This plate closes the right end of a gathering head and backs its oil-bath chain case. Datum: the auger's axis; y rearward, z up.

Outside: the case's welded walls, with corners at (−65, 302), (105, 302), (126, 15), (54, −65), (−65, −65). Six M8 screws come through from inside to hold its cover, at (−53, 290), (93, 290), (104, 142), (−53, 142), (96, 15), (68, −27).

Inside:

- A bearing unit at the datum, with a pressed seal ring, 58 mm across, needing 8 mm of seat.
- A motor's slide at (22, 218), set from 1 down to 7 up. Its shaft is 36 mm; its O-ring is 65 inside.
- An M10 jack screw, 10.5 mm off the plate at y 22, needing a spanner from z 146 to 173. Its lug is welded to the plate, just below z 146.
- Eight M10 studs, welded to the plate so that no bolt hole opens the case: four for the bearing unit, at (±41.25, ±41.25), and four for the slide, at y −33 and 77, z 168 and 262.
- A 60 mm square tube's end at (145, −36), and the hood's lip at (89, −92).

The chain pulls 7.6 kN at a jam. 25 m of water; 40 a year.

One plate has to locate the seal, seat the motor and close the case, so flatness after welding matters most.

It is 8 mm S235, laser-cut, which welds readily to the case and gives the seal ring its full seat. Extra thickness is left on the inner side. Once the case is welded, that side is faced flat, for the bearing unit and the slide's O-ring, and the 58 mm seat is bored. The studs and the jack screw's lug are welded on after that, and then, with the case's cover on, the hood and the tube. Last it is painted, except in the 58 mm seat and where the bearing unit, the slide and the cover screws bear.

The outline follows the case, then runs rearward to cover the tube's end and down past the hood's lip.

The motor's shaft passes through an upright slot, 42 mm wide and 50 long. That leaves 3 mm round the shaft over its 8 mm of travel, and the slot stays inside the O-ring at both ends. A pocket 46 mm wide and 4 deep makes room for the spanner's jaws behind the jack screw, and leaves 4 mm of plate. The cover screws have 9 mm holes.

The part in FreeCAD (millimetres):

```python
"""Right end plate."""

import math
import FreeCAD as App
import Part
from FreeCAD import Vector

SIDES = (-1, 1)  # toward the front, then the rear
CLEAR = {3: 3.2, 5: 5.5, 6: 6.6, 8: 9, 10: 11, 12: 13.5, 16: 17, 20: 20.5, 24: 24.5, 30: 30.5}
EDGE_BREAK = 0.3  # on cut edges that a hand meets; sheets too long for the tumbler get it from the brush, at the bench
END_T = 8
END_REAR = 180
CASE = [(-65, 302), (105, 302), (126, 15), (54, -65), (-65, -65)]  # front and foot stand a little out, for a sealing land beside the chain
COVER_POSTS = [(-53, 290), (93, 290), (104, 142), (-53, 142), (96, 15), (68, -27)]
CARRIER_D = 58
CHAIN_PITCH = 19.05
CHAIN_TEETH = 15
CHAIN_LINKS = 38
CHAIN_CENTRES = (CHAIN_LINKS - CHAIN_TEETH) / 2 * CHAIN_PITCH
MOTOR_Y, MOTOR_SLOT = 22, (-1, 7)  # the motor's slide is jacked up, to take up 2% of wear in the chain
MOTOR_SHAFT_HOLE = 42
JACK_Z = -52
JACK_DROP = 20
JACK_RELIEF_W, JACK_RELIEF_DEPTH = 46, 4
MOTOR_Z = math.sqrt(CHAIN_CENTRES ** 2 - MOTOR_Y ** 2)


def outline(points):
    """A polygon; a third number rounds that corner."""
    corners = []
    for before, p, after in zip(points[-1:] + points[:-1], points, points[1:] + points[:1]):
        corner = Vector(p[0], p[1], 0)
        if len(p) > 2 and p[2]:
            u = (Vector(before[0], before[1], 0) - corner).normalize()
            v = (Vector(after[0], after[1], 0) - corner).normalize()
            half = u.getAngle(v) / 2
            setback = p[2] / math.tan(half)
            middle = corner + (u + v).normalize() * (p[2] / math.sin(half) - p[2])
            corners.append((corner + u * setback, middle, corner + v * setback))
        else:
            corners.append((corner,))
    edges = []
    for previous, corner in zip(corners[-1:] + corners[:-1], corners):
        edges.append(Part.LineSegment(previous[-1], corner[0]).toShape())
        if len(corner) == 3:
            edges.append(Part.Arc(*corner).toShape())
    return Part.Face(Part.Wire(edges))


END_HEEL = (88, -94, 10)  # both end plates reach just below the lip


def jack_relief():
    """Room for a spanner's jaws, behind the jack screw's head and its lock nut."""
    low, high, half = MOTOR_Z + JACK_Z - JACK_DROP, MOTOR_Z + JACK_Z + MOTOR_SLOT[1], JACK_RELIEF_W / 2
    return outline([(MOTOR_Y + a * half, z, 8) for a in SIDES for z in (low, high)[::a]])


def motor_slot():
    low, high = (MOTOR_Z + z for z in MOTOR_SLOT)
    r = MOTOR_SHAFT_HOLE / 2
    left, right = MOTOR_Y - r, MOTOR_Y + r
    return Part.Face(Part.Wire([
        Part.LineSegment(Vector(right, low, 0), Vector(right, high, 0)).toShape(),
        Part.Arc(Vector(right, high, 0), Vector(MOTOR_Y, high + r, 0), Vector(left, high, 0)).toShape(),
        Part.LineSegment(Vector(left, high, 0), Vector(left, low, 0)).toShape(),
        Part.Arc(Vector(left, low, 0), Vector(MOTOR_Y, low - r, 0), Vector(right, low, 0)).toShape(),
    ]))


def make_right_end_plate(stock=0, edge=EDGE_BREAK):
    """It is also the back of the chain case. Drawn in side view from the auger's axis: x is rearward, y is up, and z runs inward from the case. stock is faced off the inner side once the case is welded."""
    thickness = END_T + stock
    plate = outline([(*CASE[0], 9), CASE[1], CASE[2], (END_REAR, 2, 8), (END_REAR, -72, 8), END_HEEL, (44, CASE[4][1], 20), (*CASE[4], 9)]).extrude(Vector(0, 0, thickness))
    if edge:
        rims = [e for e in plate.Edges if abs(e.CenterOfMass.z - thickness / 2) > thickness / 4]
        plate = plate.makeChamfer(edge, rims)
    cuts = [
        Part.makeCylinder(CARRIER_D / 2, thickness + 2, Vector(0, 0, -1)),
        motor_slot().translated(Vector(0, 0, -1)).extrude(Vector(0, 0, thickness + 2)),
        jack_relief().translated(Vector(0, 0, END_T - JACK_RELIEF_DEPTH)).extrude(Vector(0, 0, END_T)),
    ]
    for x, y in COVER_POSTS:
        cuts.append(Part.makeCylinder(CLEAR[8] / 2, thickness + 2, Vector(x, y, -1)))
    return plate.cut(cuts)


result = make_right_end_plate()
Part.show(result)
```
